- Planet gears in a travel drive turn on fixed trunnions of ductile iron, too soft for needle rollers. This part goes between them.
- Trunnion: 39.95 mm diameter and 54.4 long from its base, with a 4 mm fillet at its root. The flat round the root reaches at least 31 mm from the trunnion's axis, except on the side away from the drive's axis, where the hub ends at 20 mm.
- Two needle cages, 45 x 53 x 25, side by side.
- Planet: 50 mm wide, 53 mm bore, with 0.2 mm of end play each way. It needs a running face at the base; at the far end a loose washer, 45 x 65 x 1, does that job.
- A flat plate closes the trunnion's end.
- Radial load up to 45 kN, from one side going forward and from the other in reverse.
- Gear oil. It must slip off by hand for service.
- 1,600 a year.

The needles need a hard, round track of 45 mm on a soft 39.95 mm trunnion, so this is a thin sleeve with about 2.5 mm of wall. It is turned from tube in 100Cr6, hardened through and ground inside and out. Case hardening would leave little core in such a wall.

The bore is 40 mm, which gives 0.05 mm on the trunnion: enough to slip off by hand. The load presses it on the iron with 45,000 / (40 x 50) = 23 MPa.

A flange 62 mm across and 3 thick gives the planet its running face, 4.5 mm wide outside the 53 mm bore. The length adds up to flange, planet, play and washer: 3 + 50 + 0.4 + 1 = 54.4 mm, level with the trunnion's end. The mouth is rounded to 4.2 mm, so the flange sits on the flat and not on the 4 mm fillet. On the side away from the drive's axis the flange overhangs the hub by up to 31 - 20 = 11 mm. That does no harm, as the planets are spur gears and hardly push along their axis.

The model, in FreeCAD:

```python
"""Planet sleeve."""

import FreeCAD as App
import Part
from FreeCAD import Vector

SLOW_CAGE = (45, 53, 25)
NEEDLE_PLAY = 0.02
TRUNNION_D = 40
TRUNNION_FILLET = 4
SLEEVE_FLANGE = (62, 3)
SLOW_W = 50
THRUST_T = 1
END_PLAY = 0.2
SLEEVE_L = SLEEVE_FLANGE[1] + SLOW_W + 2 * END_PLAY + THRUST_T
SLEEVE_MOUTH = TRUNNION_FILLET + 0.2  # a radius that clears the trunnion's fillet
SLEEVE = [(TRUNNION_D, 0, -SLEEVE_MOUTH), (SLEEVE_FLANGE[0], 0), SLEEVE_FLANGE, (SLOW_CAGE[0] - NEEDLE_PLAY, SLEEVE_FLANGE[1]), (SLOW_CAGE[0] - NEEDLE_PLAY, SLEEVE_L, 0.3), (TRUNNION_D, SLEEVE_L)]


def half_section(corners):
    points = [Vector(d / 2, 0, z) for d, z, *_ in corners]
    edges = []
    first = last = None
    for i, corner in enumerate(corners):
        point = points[i]
        start = end = point
        size = corner[2] if len(corner) == 3 else 0
        if size:
            # square corners: a chamfer and a fillet both set back by their size
            to_previous = (points[i - 1] - point).normalize() * abs(size)
            to_next = (points[(i + 1) % len(points)] - point).normalize() * abs(size)
            start = point + to_previous
            end = point + to_next
        if last is None:
            first = start
        else:
            edges.append(Part.LineSegment(last, start).toShape())
        if size > 0:
            edges.append(Part.LineSegment(start, end).toShape())
        elif size < 0:
            centre = point + to_previous + to_next
            middle = centre + (point - centre).normalize() * -size
            edges.append(Part.Arc(start, middle, end).toShape())
        last = end
    edges.append(Part.LineSegment(last, first).toShape())
    return Part.Face(Part.Wire(edges))


corners = SLEEVE

result = half_section(corners).revolve(Vector(0, 0, 0), Vector(0, 0, 1), 360)
Part.show(result)
```
